Where a signal lead enters a servo motor, a plastic cap stands on a flat metal face, and the joint between them must keep out water and oil. From the cap's centre, u along the motor and v across it, the cap covers 17 x 23.5 mm plus a 12 mm wide nose whose face is centred at (-7.7, -8.7) and set at 45°; two 5.2 mm stops round its screws at (5, -8.3) and (-5, 8.3) hold its rim 1.2 mm off the metal. The rim is 1.5 mm wide. At the nose's face it is open for 6.9 mm, where the lead's rubber grommet stands on the gasket. Toward +u the metal is flat only to u = 8.0, then rounds off. Nine wires of 0.9 mm pass down through a slot of 6.5 x 14 mm with 2.6 mm corner radii, centred at (2, 2), in a cast wall at least 4 mm thick, and must not chafe on its edge; 60,000 a year.

Stops fix the gap at 1.2 mm, so thickness sets the squeeze: 1.5 mm of rubber is pressed by a fifth. NBR resists the oil. I press it in a shut mould, because the piece isn't flat.

It follows the cap's outline, nose included, so the rim bears on rubber all round except at the two stops and at the lead's mouth, where the grommet presses on the rubber instead. At the stops it is notched with 0.1 mm of clearance, and the notches run out through the corners. The screws then lie outside the sealed area, and the stops meet bare metal. Along the edge at u = 8.5 the metal rounds off under the last 0.5 mm, so only 1.0 mm of the rim's width gets the full squeeze there, but that band is unbroken.

A bush on the underside fills the slot and lines its first 5 mm. Its wall is 0.8 mm, which leaves a hole of 4.9 x 12.4 mm for the nine wires. They bend over rubber instead of a cast edge, and the bush also locates the gasket while the cap goes on.

The model, in FreeCAD:

```python
"""Encoder gasket."""

import FreeCAD as App
import Part
from FreeCAD import Vector

OUTLET_R = 2
OUTLET_SCREW_Y = 8.3
OUTLET_STOP_D = 5.2
GASKET_T = 1.5
ENCODER_CAP = (17, 23.5)
ENCODER_CAP_SCREWS = [(5, -OUTLET_SCREW_Y), (-5, OUTLET_SCREW_Y)]
ENCODER_NOSE, NOSE_W = ((-7.7, -8.7), 45), 12
COVER_SLOT = (6.5, 14, 2.6)
COVER_SLOT_AT = (2, 2)
BUSH_WALL = 0.8
ENCODER_BUSH_L = 5


def rounded_box(length, width, radius, z, height, at=(0, 0)):
    corner = Vector(at[0] - length / 2, at[1] - width / 2, z)
    box = Part.makeBox(length, width, height, corner)
    upright = [e for e in box.Edges if e.BoundBox.ZLength > height / 2]
    return box.makeFillet(radius, upright)


def nose_place(nose):
    (x, y), angle = nose
    return App.Placement(Vector(x, y, 0), App.Rotation(Vector(0, 0, 1), angle))


def encoder_cap_outline(height):
    cap = rounded_box(ENCODER_CAP[0], ENCODER_CAP[1], OUTLET_R, 0, height)
    place = nose_place(ENCODER_NOSE).toMatrix()
    nose = Part.makeBox(NOSE_W, NOSE_W, height, Vector(0, -NOSE_W / 2, 0))
    beyond = Part.makeBox(NOSE_W, 2 * NOSE_W, height + 2, Vector(-NOSE_W, -NOSE_W, -1))
    return cap.fuse(nose.transformed(place)).cut(beyond.transformed(place))


def side_slots(z, height, screws, radius, open_ends=False):
    """A slot from each cap screw out through the cap's side; with open_ends, through its corner."""
    slots = []
    for x, y in screws:
        out = radius if open_ends else 0
        centre = (x + out * x / abs(x), y + radius * y / abs(y))
        slots.append(rounded_box(2 * (radius + out) + 0.02, 4 * radius, radius, z, height, centre))
    return slots


screws = ENCODER_CAP_SCREWS
open_ends = True
at = COVER_SLOT_AT
hole = COVER_SLOT
bush_l = ENCODER_BUSH_L

rubber = encoder_cap_outline(GASKET_T)
for slot in side_slots(-1, GASKET_T + 2, screws, OUTLET_STOP_D / 2 + 0.1, open_ends):
    rubber = rubber.cut(slot)
rubber = rubber.removeSplitter()

bush = rounded_box(hole[0], hole[1], hole[2], -bush_l, bush_l, at)
rubber = rubber.fuse(bush).removeSplitter()

opening = rounded_box(
    hole[0] - 2 * BUSH_WALL,
    hole[1] - 2 * BUSH_WALL,
    hole[2] - BUSH_WALL,
    -bush_l - 1,
    bush_l + GASKET_T + 2,
    at,
)
result = rubber.cut(opening).removeSplitter()
Part.show(result)
```
